Coolant enters a duct through holes in its underside, and a removable screen below must keep out chips thicker than 2 mm at 40 l/min. The duct is 150 mm wide and 50 mm high with 10 mm corner radii, and has M6 threads at mid-height in both sides, 20 and 210 mm from the trough's middle; measured down from its centre, scrapers pass in either direction at 40 mm, and rubber lips 250 mm wide, which wipe the screen, reach up to 32 mm. Eleven ribs 8 mm high and 4 mm thick, 22.5 mm apart and the first 2.5 mm from the trough's middle, are welded into the screen and prop it from the duct; the outer two close its ends. A wedged chip may press up with 6.35 kN; the emulsion carries abrasive fines, and 60 screens are used a year.

Only a surface that the lips reach stays clean, so all slots lie in the flat underside, 35 mm below the duct's centre. That clears the scrapers by 5 mm and bends the lips by 3. The sides are closed, and 30 degree ramps lead chips under from both directions.

There are 240 slots of 17 x 1.5 mm, which open 61 cm²; 40 l/min passes at 0.11 m/s. They stand in ten columns, leaving 5.5 mm of solid metal under each inner rib.

The bars between slots are 2.5 mm wide and 2 mm thick. At 230 MPa yield they carry 16 x 575 / 17² = 32 N/mm, or 8 MPa of pressure. A 6.35 kN wedge must therefore spread over 28 x 28 mm; a smaller one dents the screen.

Stainless 304 can't lose a coating from its slots. The sheet is laser-slotted, then folded to a tray 230 mm long, held by four M6 screws.

The model, in build123d:

```python
"""Screen. A tray under the duct. Its closed sides lie on the duct's, and a ramp each way leads chips under it.
Only its underside, which the squeegees wipe, is slotted: 61 cm2 are open"""

from math import atan2, cos, degrees, radians, sin, tan
from build123d import *

DUCT_W = 150
DUCT_H = 50
DUCT_T = 5
DUCT_R = 2 * DUCT_T
SCREEN_L = 230
SCREEN_T = 2
SCREEN_SCREW_XS = (20, 210)
SCREEN_X, SCREEN_HOLE, SCREEN_RAMP, SCREEN_LEAD = SCREEN_L / 2, 6.6, 20, 30
RIBS = 11
RIB_PITCH = 22.5
RIB_H = 8
SLOT_L, SLOT_W, SLOT_PITCH, SLOTS = 17, 1.5, 4, 24


def polar(r, angle, at=(0, 0)):
    return at[0] + r * cos(radians(angle)), at[1] + r * sin(radians(angle))


def bearing_of(a, b):
    return degrees(atan2(b[1] - a[1], b[0] - a[0]))


def outline(*corners):
    """A polygon; a third number rounds that corner."""
    with BuildSketch() as sketch:
        Polygon(*[c[:2] for c in corners], align=None)
        for x, y, radius in (c for c in corners if len(c) == 3):
            fillet(sketch.vertices().sort_by_distance((x, y, 0))[0], radius)
    return sketch.sketch


def folded(points, t, radius):
    """The section of a folded sheet: one face runs through the points, the metal lies to their left."""
    ways = [bearing_of(a, b) for a, b in zip(points, points[1:])]
    right, left = [points[0]], [polar(t, ways[0] + 90, points[0])]
    for point, before, after in zip(points[1:], ways, ways[1:]):
        turn = (after - before + 180) % 360 - 180
        right.append((*point, radius + t * (turn > 0)))
        left.append((*polar(t / cos(radians(turn / 2)), before + turn / 2 + 90, point), radius + t * (turn < 0)))
    return outline(*right, points[-1], polar(t, ways[-1] + 90, points[-1]), *left[::-1])


def drill(plane, points, d, depth):
    """Holes in the open part, from a plane along its normal."""
    with BuildSketch(plane) as sketch:
        with Locations(*points):
            Circle(d / 2)
    extrude(sketch.sketch, depth, mode=Mode.SUBTRACT)


def screen_inside():
    """The corners of the screen's inside, from one side of the duct round to the other."""
    half, low = DUCT_W / 2, -DUCT_H / 2 - RIB_H
    corners = [(half, DUCT_H / 2 - DUCT_R), (half, low + SCREEN_RAMP * tan(radians(SCREEN_LEAD))), (half - SCREEN_RAMP, low)]
    return corners + [(-y, z) for y, z in corners[::-1]]


with BuildPart() as screen:
    extrude(Plane.YZ * folded(screen_inside(), SCREEN_T, SCREEN_T), SCREEN_L, dir=(1, 0, 0))
    with BuildSketch(Plane.XY.offset(-DUCT_H / 2 - RIB_H)):
        with Locations((SCREEN_X, 0)), GridLocations(RIB_PITCH, SLOT_PITCH, RIBS - 1, SLOTS):
            Rectangle(SLOT_L, SLOT_W)
    extrude(amount=-SCREEN_T, mode=Mode.SUBTRACT)
    drill(Plane.XZ.offset(-DUCT_W), [(x, 0) for x in SCREEN_SCREW_XS], SCREEN_HOLE, 2 * DUCT_W)

result = screen.part
```
